The steered drive wheel of a warehouse truck must not turn much past 90° either way, or it would tear its cables. A lug 24 mm wide turns with the gearbox, 57 to 68 mm below the underside of a steel deck, and reaches 160 mm from the steering axis. Design the stop that it meets. The stop hangs from the deck, centred 156 mm from the steering axis and 103° from the lug's straight-ahead position. Between deck and lug turns a ring gear with a tip radius of 138 mm. The gearbox housing has its top level with the lug's lower face and reaches 152 mm from the steering axis there, so it passes under the stop. The steering can push with 450 N m. Each truck has two stops, which makes 600 a year.

450 N m at 156 mm is 2.9 kN, which arrives about 62 mm below the deck. That is 180 N m of bending at the root. A round bar of 30 mm sees 67 MPa there, easy for S235, while one of 20 mm would see about 230 and be close to yielding.

The 30 mm bar also passes the gear's tips by 3 mm. With half the lug's width it takes up 10° of the 103, so the lug lands at 93°. A round post meets the lug in the same way wherever it is turned, so nobody has to align it.

It is 67 mm long: it overlaps the lug by nearly its full height and ends 1 mm above the lug's lower face, which lets the gearbox housing pass below it. Two square saw cuts make it, and it is welded to the deck and painted with it.

The part in CadQuery (millimetres):

```python
"""Stop post. The origin is on its own axis, at the deck's underside; it hangs toward -z."""

import cadquery as cq

DECK_Z = (350, 375)
SLEW = (115, 240, 28)
SLEW_RECESS = 2  # depth to which the slewing bearing, above the ring gear, is let into the deck's underside
RING_W = 25
RING_HUB = 5
SLEW_TOP = DECK_Z[0] + SLEW_RECESS
SLEW_Z = SLEW_TOP - SLEW[2]
RING_Z = SLEW_Z - RING_HUB - RING_W
STOP_POST_D = 30
CASE_FLANGE_T = 12

result = cq.Workplane("XY").circle(STOP_POST_D / 2).extrude(-(DECK_Z[0] - RING_Z + CASE_FLANGE_T - 1))
```
